- The lid of a benchtop laboratory centrifuge turns on this pin through 90°.
- Distances run along the axis from the pin's middle, the same on both sides. A steel eye on the machine covers 35.8 to 42.4 mm and a plastic knuckle of the lid 44 to 51 mm. All four bores are 4.2 mm.
- A polyurethane washer is squeezed between each eye and knuckle.
- A coil spring with an inside diameter of 4.5 mm fills the length between the eyes.
- The pin is pushed in from one side, through everything at once, and must then stay in place.
- Worst load: a 10 N bump on the open lid, 188 mm from the axis, levers on a stop 5.5 mm from it. With the bump itself, that puts 10 × (188 + 5.5) / 5.5 / 2 = 176 N on each knuckle.
- It is wiped with 70 % ethanol.
- 4,000 a year.

The bores and the spring limit the diameter, and the bump decides whether it is enough. At 4 mm the pin has 0.2 mm of play in the bores and 0.25 mm all round inside the spring.

Eye and knuckle centres stand 8.4 mm apart, so the bump bends the pin with 176 × 8.4 / 6.3 = 235 MPa. That is close to the yield of soft 303, so it has to be tested.

The pin is turned from bright 303 bar, which cuts freely and needs no plating against ethanol. It is 107 mm long. A groove near each end, 3.2 mm in diameter and 0.7 mm wide, takes a 0.6 mm E-clip that keeps the pin in at the knuckle's outer face. The grooves start 51.2 mm from the middle, just past the far end of the knuckles, so the highest bending doesn't reach them. They end at 51.9 mm, so there are 2 × (51.9 - 0.6) = 102.6 mm between the clips, which gives 0.6 mm of play over the 102 mm of the knuckles. Grooves 0.3 mm further in would leave none, and a lid moulded slightly wider would keep the second clip out. Chamfers of 0.4 mm lead the pin through eyes, washers and spring.

CAD program (FreeCAD, mm):

```python
"""Hinge pin."""

import FreeCAD as App
import Part
from FreeCAD import Vector

PIN_D = 4
KNUCKLE_Y = 47.5
KNUCKLE_W = 7
CLIP_Y, CLIP_GROOVE, PIN_HALF = KNUCKLE_Y + KNUCKLE_W / 2 + 0.2, (3.2, 0.7), 53.5  # grooves for DIN 6799 3.2, with 0.6 of play in all


def make_ring(bore, d, height):
    return Part.makeCylinder(d / 2, height).cut(Part.makeCylinder(bore / 2, height))


pin = Part.makeCylinder(PIN_D / 2, 2 * PIN_HALF, Vector(0, 0, -PIN_HALF))
pin = pin.makeChamfer(0.4, [e for e in pin.Edges if isinstance(e.Curve, Part.Circle)])
for z in (CLIP_Y, -CLIP_Y - CLIP_GROOVE[1]):
    ring = make_ring(CLIP_GROOVE[0], 2 * PIN_D, CLIP_GROOVE[1])
    pin = pin.cut(ring.translated(Vector(0, 0, z)))

result = pin
Part.show(result)
```
